Barbed nylon hinge points carry the control surfaces of a model aircraft. On the wing's side, each shank passes through a 2 mm rear spar that is far too thin to hold it. Design the anchor behind that spar.

Measured from the hinge pin's axis, forward and up:

- the shank is 3 mm in diameter, points straight forward and ends at 20 mm
- the rear spar's front face is upright, at 3.5 mm; the spar's notch for the hinge is 4.6 mm wide, open at the top, and reaches 1.7 mm below the axis
- a 0.6 mm strip lies over the spar; its underside is 2.1 mm up at the spar's front face and rises forward at 18°, and the strip ends at 13.5 mm

The worst pull on one hinge is 30 N, in any direction, with vibration. The shank is fixed with epoxy. One design must serve every hinge on both wings, 36 a year, and each sits where a gram counts.

Thirty newtons on a bonded shank is a light load: 16.5 mm of 3 mm shank has 155 mm² of surface, so the adhesive sees 0.2 MPa. The block therefore only has to surround the shank and offer enough area to the spar and the strip. Cedar does that for very little weight.

It is cut by laser from 8 mm stock, with the profile seen from the side, and then drilled. The rear face lies on the spar, with 1.7 mm on each side of the notch and 2.3 mm below it, and the rear 10 mm of the sloping top fits under the strip, so it is glued on two faces. It reaches forward 17 mm, just past the shank's end, and 4 mm below the pin's axis.

The 3.1 mm hole leaves room for epoxy and runs right through, so that air and surplus escape. About 2.4 mm of wood stays beside and below it. Above it, at the rear, there is only 0.5 mm, and the strip backs it there.

CAD program (OpenSCAD, mm):

```openscad
// Wing hinge block. Glued to the rear spar and under the cap strip.

$fn = 96;

GLUE = 0.05;
THIN_T = 2;
SKIN_T = 0.6;
KNUCKLE = 3;
POINT_D = 3;
POINT_L = 20;
HINGE_BLOCK = 8;
TOP_ANGLE = 17.8414;  // fall of the wing's top towards aft, square to the outer hinge line

front = -KNUCKLE / 2 - (POINT_L - 1);
rear = -KNUCKLE / 2 - THIN_T;

// Height of the top skin's underside above the hinge line; x is aft of the line.
function under_skin(x) = (KNUCKLE / 2 - SKIN_T) / cos(TOP_ANGLE) - x * tan(TOP_ANGLE);

// Drilled for a hinge's shank, which is epoxied in; way is the shank's angle from aft.
module hinge_block(way) {
    difference() {
        linear_extrude(HINGE_BLOCK, center = true)
            children();
        rotate([0, 0, way])
            rotate([0, 90, 0])
                cylinder(r = POINT_D / 2 + GLUE, h = 2 * POINT_L);
    }
}

// Square to the hinge line, with its origin on it: x aft, y up.
hinge_block(180)
    polygon([
        [front, -HINGE_BLOCK / 2],
        [rear, -HINGE_BLOCK / 2],
        [rear, under_skin(rear)],
        [front, under_skin(front)]
    ]);
```
